A boat-mounted downrigger is clamped to the transom by a screw, and this is what the user turns.
- The screw is a 9.5 mm stainless rod. Its last 20 mm has no thread and can be knurled.
- Wet, cold hands put up to 4 N m on it, in either direction, and it must never turn or pull off the screw.
- It also ends the screw's inward travel: it must meet two ribs of the clamp jaw, 16 mm apart and either side of the screw, when their faces are 23.5 mm back from the screw's outer end. The faces lean 10° towards the knob at the top, so the 23.5 mm counts where they are met first, about 10 mm above the screw's axis.
- The screw's end must not be exposed to the hand.
- Salt water and sun; 12,000 a year.

To stay on under 4 N m, the knob is moulded straight over the screw's knurled end in PA6-GF30, gripping 15.5 mm of it. There is no pin or set screw to corrode.

Three wings sweep 55 mm, so full torque asks about 4 / (3 × 0.0275) = 48 N at each tip. They are 9.5 mm thick and cored from the jaw side, leaving 2.4 mm walls that cool evenly and a smooth outer face.

A ribbed spigot in the middle covers the rod's end with 2.5 mm of plastic. On the other side a skirt about 26 mm across reaches 17.5 mm behind the face. It is wider than the 16 mm gap, so the upper part of its edge lands on both ribs, 23.5 mm back from the screw's end. The wings sit 8 mm further out and clear the leaning jaw by about 5 mm. The space inside the skirt is open, which keeps the hub from becoming a thick lump.

The part in CadQuery (millimetres):

```python
"""Clamp knob. The wings' outer face is at z = 0, the screw's outer end at z = 6, and the jaw lies towards -z."""

from math import cos, radians, sin, tan
import cadquery as cq

DRAFT = 0.6
CORNER = 0.8  # inside corners of mouldings
THREAD = 9.525
SHOULDER_X = 4
ROD_L = 85
CLAMP_KNOB_X, SKIRT_L, SPIGOT_D, SPIGOT_L, COLLAR_D, COLLAR_H = 83, 17.5, 15.5, 8.5, 20, 0.8
KNOB_HUB_D, KNOB_T, WING_R, WING_W, KNOB_WALL, KNOB_RIBS, RIB_DEPTH = 27, 9.5, 27.5, 9.5, 2.4, 30, 0.5


def lean(height, angle=DRAFT):
    return height * tan(radians(angle))


def polar(r, angle):
    return r * cos(radians(angle)), r * sin(radians(angle))


def revolved(section):
    """Revolves a section of (r, z) points about z."""
    return cq.Workplane("XZ").placeSketch(section).revolve(360, (0, 0, 0), (0, 1, 0))


def post(d, z0, z1):
    """A round boss, pin or hole of diameter d from z0 up to z1."""
    return cq.Workplane("XY", origin=(0, 0, z0)).circle(d / 2).extrude(z1 - z0)


def fluted(r, depth, count, z):
    edges = []
    for k in range(count):
        points = [cq.Vector(*polar(r - depth * (j % 2), 180 * (2 * k + j) / count), z) for j in range(3)]
        edges.append(cq.Edge.makeThreePointArc(*points))
    return cq.Wire.assembleEdges(edges)


def knob_body():
    """Hub and three wings, cored from behind; the face is at z = 0."""
    plan = (
        cq.Sketch()
        .circle(KNOB_HUB_D / 2)
        .parray(WING_R / 2, 0, 360, 3)
        .rect(WING_R, WING_W)
        .reset()
        .clean()
        .vertices()
        .fillet(1.5)
    )
    body = (
        cq.Workplane("XY", origin=(0, 0, -KNOB_T))
        .placeSketch(plan)
        .extrude(KNOB_T, taper=DRAFT)
        .faces(">Z")
        .edges()
        .fillet(0.8)
    )
    x0, x1 = KNOB_HUB_D / 2 + 0.5, WING_R - KNOB_WALL
    pocket = cq.Sketch().rect(x1 - x0, WING_W - 2 * KNOB_WALL).vertices().fillet(1)
    pockets = (
        cq.Workplane("XY")
        .polarArray((x0 + x1) / 2, 0, 360, 3)
        .placeSketch(pocket)
        .extrude(KNOB_T - KNOB_WALL, taper=2)
        .translate((0, 0, -KNOB_T))
    )
    return body.cut(pockets)


def knob_recess(d, z):
    """The ring that is cored out of a knob's hub round a sleeve of diameter d, from z up"""
    r, slope = KNOB_HUB_D / 2 - KNOB_WALL + 0.4, lean(-KNOB_WALL - z)
    points = [(d / 2 - slope, z), (r, z), (r - slope, -KNOB_WALL), (d / 2, -KNOB_WALL)]
    return revolved(cq.Sketch().polygon(points + points[:1]).vertices(">Y").fillet(CORNER))


def ribbed(d, z0, z1, count=KNOB_RIBS):
    """A ribbed spigot that narrows from z0 to z1."""
    foot_d = d - 2 * lean(abs(z1 - z0), 2)
    wires = [fluted(size / 2, RIB_DEPTH * size / d, count, z) for size, z in ((d, z0), (foot_d, z1))]
    return cq.Workplane(obj=cq.Solid.makeLoft(wires, True))


skirt_r = (KNOB_HUB_D - 0.8) / 2
skirt = revolved(
    cq.Sketch().polygon(
        [
            (0, -SKIRT_L),
            (skirt_r - lean(SKIRT_L - KNOB_T), -SKIRT_L),
            (skirt_r, -KNOB_T),
            (0, -KNOB_T),
            (0, -SKIRT_L),
        ]
    )
)

result = (
    knob_body()
    .union(skirt)
    .cut(knob_recess(SPIGOT_D, -SKIRT_L))
    .cut(post(SPIGOT_D + 2, -SKIRT_L, -KNOB_T))
    .union(post(COLLAR_D, 0, COLLAR_H))
    .union(ribbed(SPIGOT_D + 0.4, COLLAR_H, SPIGOT_L))
    .cut(post(THREAD, -KNOB_T, SHOULDER_X + ROD_L - CLAMP_KNOB_X))
)
```
